Three sprung jaws plug a 480 V motor starter onto its bus bars. They float in a moulded cap, which this part closes against the steel back plate. Origin on that plate's rear face; x across, y up, z rearward; mm.

- Cap cavity, 32 deep; at z 0, half outline: (21.5, -18.5), (21.5, -1.5), (82, -1.5), (82, -18.5), (131.5, -18.5), (131.5, 24), (99.5, 69); 1.5° draft.
- Jaws at x -103, 0, 103: root 26.1 wide, y ±13.5, front face z 15.25, floating 2 upward. A spring 14 high lies under each root to z 13.75 and wraps round its sides, 29.1 wide.
- Each jaw pushes forward with 100 N.
- Cap screws, 4.2, at (±51.5, 10.5), driven from the plate side into cap bosses that end at z 13. Cap wells, 18 across at z 0 and 18.8 at z 3, at (±51.5, 33.5).
- M5 screw tips reach z 5.4 at (-75.5, 16.5), (-33.5, 6.5), (-108, 42.5): earthed steel, to be kept from the jaws.
- Leads 5.4 thick leave forward at x -63.5, -33.5, -3.5, y 58, through a plate gap from x -71.5 to 73.5 above y 46.5.
- 20,000 a year.

The part must insulate, guide and carry load at once, so it is compression-moulded BMC, which resists tracking and heat. Its 3 mm floor follows the cap's cavity with 0.2 clearance.

Two rails per jaw rise to z 15.05, 0.2 short of the root. They stand at y -11 to -8 and 10 to 13, so the spring can travel its 2 mm between them. Their drafted tops give about 70 mm², so 100 N presses with 1.4 MPa. Cheeks beside each jaw limit its shift.

Two barriers, 3 thick and up to z 31, stand between neighbouring phases. Closed domes, 7.5 deep inside, cover the 5.4 mm screw tips. The cap's screw heads sink 10 mm into bosses, clear of the plate.

A raised pad fills the plate's gap up to y 68, and three bushings reach 12 mm forward. Their 7 mm bores have rounded mouths, 2.5 inside and 1.5 outside, where the leads bend. Wall roots are rounded by 1.25.

CAD program (CadQuery, mm):

```python
"""Stab base."""

from math import radians, tan
import cadquery as cq

THICK = 2
WALL = 2.5
DRAFT = 1
BLEND = 0.5
RIB_R = 1
PLAY = 0.2
CLEAR = {2.9: 3.2, 3: 3.4, 4: 4.5, 4.2: 4.8, 5: 5.5}
LEAD_GAP, LEAD_GAP_Z = (-120, 25), 276
BRACE_X, BRACE_ZS = -156.5, (63.5, 272)  # the tip of the upper brace's screw reaches into this housing
BRACE_SCREWS = [(BRACE_X, z) for z in BRACE_ZS]
STAB_AT, STAB_PITCH = (-48.5, 229.5), 103
STABS = [(k * STAB_PITCH, 0) for k in (-1, 0, 1)]
CAP_DEPTH = 35
CAP_WALL = 3
CAP_DRAFT = 1.5
CAP_HALF, CAP_TOP_HALF, CAP_TOP, CAP_SHOULDER, CAP_BOTTOM = 134.5, 101, 72, 25, -21.5
CAP_NOTCH, CAP_NOTCH_TOP = (24.5, 79), -4.5
WELLS = [(s * STAB_PITCH / 2, 33.5) for s in (-1, 1)]
WELL_FOOT = 14
CAP_SCREWS = [(s * STAB_PITCH / 2, 10.5) for s in (-1, 1)]
CAP_SCREW_SEAT = 10
CAP_BOSS_D = 13
BLADE_T = 1.5
JAW_FLOAT = 2
JAW_ROOT = (13, 16)
JAW_RAIL_L, JAW_RAIL_YS, JAW_CHEEK, JAW_CHEEK_X = 14, (-9.5, 11.5), (16, 8), 16.3  # the jaw shifts and rocks in them, so its throat follows a bar 1.8 to either side
BARRIER_L, BARRIER_XS = 34, (22, 81)
BUSHING_Y, BUSHING_L, BUSHING_BORE, DOME_D, DOME_H = 58, 12, 7, 11.5, 10
BUSHING_MOUTHS = 2.5, 1.5  # their radii inside and outside the housing, where the leads bend
BREAKER_AT = (-82, 12, 195)
BREAKER_POLE = 30
CRADLE_SCREWS = [(-69, 185), (-124, 246), (-82, 236)]


def both_sides(half):
    """The right half of a profile, followed by its mirror image."""
    return [*half, *[(-p[0], *p[1:]) for p in reversed(half)]]


def outline(corners):
    """A polygon; a third number at a corner is its radius."""
    points = [c[:2] for c in corners]
    sketch = cq.Sketch().polygon([*points, points[0]])
    for corner in corners:
        if len(corner) > 2:
            nearest = cq.selectors.NearestToPointSelector((*corner[:2], 0))
            sketch = sketch.reset().vertices(nearest).fillet(corner[2])
    return sketch.reset()


def places(z, points):
    """A workplane at a height, with a list of points on it."""
    return cq.Workplane("XY", origin=(0, 0, z)).pushPoints(points)


def blend_roots(body, level, radius):
    """Rounds the inside corners where walls, ribs and bosses stand on a floor at that level of z."""
    floors = body.faces("|Z").filter(lambda f: abs(f.Center().z - level) < 0.01).vals()
    edges = [edge for floor in floors for wire in floor.innerWires() for edge in wire.Edges()]
    return body.newObject(edges).fillet(radius)


def lean(height, draft=DRAFT):
    return height * tan(radians(draft))


BREAKER_XS = [BREAKER_AT[0] + k * BREAKER_POLE for k in (1, 0, -1)]  # L1, L2, L3
BUSHINGS = [(x - STAB_AT[0], BUSHING_Y) for x in BREAKER_XS]
DOMES = [(x - STAB_AT[0], z - STAB_AT[1]) for x, z in (*CRADLE_SCREWS[1:], BRACE_SCREWS[1])]

stab_outline = outline(both_sides([
    (CAP_NOTCH[0], CAP_BOTTOM, 6), (CAP_NOTCH[0], CAP_NOTCH_TOP, 4), (CAP_NOTCH[1], CAP_NOTCH_TOP, 4), (CAP_NOTCH[1], CAP_BOTTOM, 6),
    (CAP_HALF, CAP_BOTTOM, 6), (CAP_HALF, CAP_SHOULDER, 6), (CAP_TOP_HALF, CAP_TOP, 6),
])).wires().val()

rail_top, bore, rim = JAW_ROOT[1] - BLADE_T / 2 - PLAY, BUSHING_BORE / 2, BUSHING_BORE
cheeks = [(x + s * JAW_CHEEK_X, JAW_FLOAT / 2) for x, _ in STABS for s in (-1, 1)]

base = (
    cq.Workplane("XY").add(stab_outline).toPending()
    .offset2D(-(CAP_WALL + PLAY))
    .extrude(CAP_WALL, taper=CAP_DRAFT)
)

# The plate that fills the lead gap, on the underside
gap_xs = [x - STAB_AT[0] + s for x, s in zip(LEAD_GAP, (0.5, -0.5))]
gap_ys = (LEAD_GAP_Z - STAB_AT[1] + 0.5, CAP_TOP - 4)
gap_plate = (
    cq.Workplane("XY", origin=(sum(gap_xs) / 2, sum(gap_ys) / 2, 0))
    .placeSketch(cq.Sketch().rect(gap_xs[1] - gap_xs[0], gap_ys[1] - gap_ys[0]).vertices().fillet(3).reset())
    .extrude(THICK, taper=DRAFT)
    .mirror("XY")
)
base = blend_roots(base.union(gap_plate), 0, BLEND)

bushings = (
    places(THICK, BUSHINGS).circle(BUSHING_BORE / 2 + WALL)
    .extrude(BUSHING_L - THICK, taper=DRAFT)
    .mirror("XY")
)
base = blend_roots(base.union(bushings), -THICK, RIB_R)

# Screw bosses, and closed domes that keep the tips of the cradle's and the brace's screws out of the live room
base = base.union(places(CAP_WALL, CAP_SCREWS).circle(CAP_BOSS_D / 2 + 1).extrude(CAP_SCREW_SEAT, taper=2))
base = base.union(places(CAP_WALL, DOMES).circle(DOME_D / 2).extrude(DOME_H - CAP_WALL, taper=2))

# Rails and cheeks in which each jaw floats, and the barriers between the phases
rails = [(x, y) for x, _ in STABS for y in JAW_RAIL_YS]
barriers = [(s * x, BARRIER_L / 2) for x in BARRIER_XS for s in (-1, 1)]
base = (
    base
    .union(places(CAP_WALL, rails).rect(JAW_RAIL_L, CAP_WALL).extrude(rail_top - CAP_WALL, taper=DRAFT))
    .union(places(CAP_WALL, cheeks).rect(CAP_WALL, JAW_CHEEK[0]).extrude(rail_top + JAW_CHEEK[1] - CAP_WALL, taper=DRAFT))
    .union(places(CAP_WALL, barriers).rect(CAP_WALL, BARRIER_L).extrude(CAP_DEPTH - 2 * CAP_WALL - 1, taper=DRAFT))
)
base = blend_roots(base, CAP_WALL, WALL / 2)

# Bushing bores with rounded mouths
bushing_bore = (
    cq.Workplane("XZ")
    .placeSketch(outline([
        (0, CAP_WALL + 1), (rim, CAP_WALL + 1), (rim, CAP_WALL), (bore + lean(BUSHING_L + CAP_WALL), CAP_WALL, BUSHING_MOUTHS[0]),
        (bore, -BUSHING_L, BUSHING_MOUTHS[1]), (rim, -BUSHING_L), (rim, -BUSHING_L - 1), (0, -BUSHING_L - 1),
    ]))
    .revolve(360, (0, 0, 0), (0, 1, 0))
)
for x, y in BUSHINGS:
    base = base.cut(bushing_bore.translate((x, y, 0)))

# Wells, screw holes and the hollows of the domes
dome_hollows = (
    places(0, DOMES).circle(DOME_D / 2 - WALL)
    .extrude(DOME_H - WALL, taper=2)
    .faces(">Z").edges().fillet(WALL / 2)
)
base = (
    base
    .cut(places(0, WELLS).circle((WELL_FOOT + 5.4) / 2).extrude(CAP_WALL))
    .cut(places(0, CAP_SCREWS).circle(9.6 / 2).extrude(CAP_SCREW_SEAT, taper=2))
    .cut(places(CAP_SCREW_SEAT, CAP_SCREWS).circle(CLEAR[4.2] / 2).extrude(CAP_WALL))
    .cut(dome_hollows)
)

result = base
```
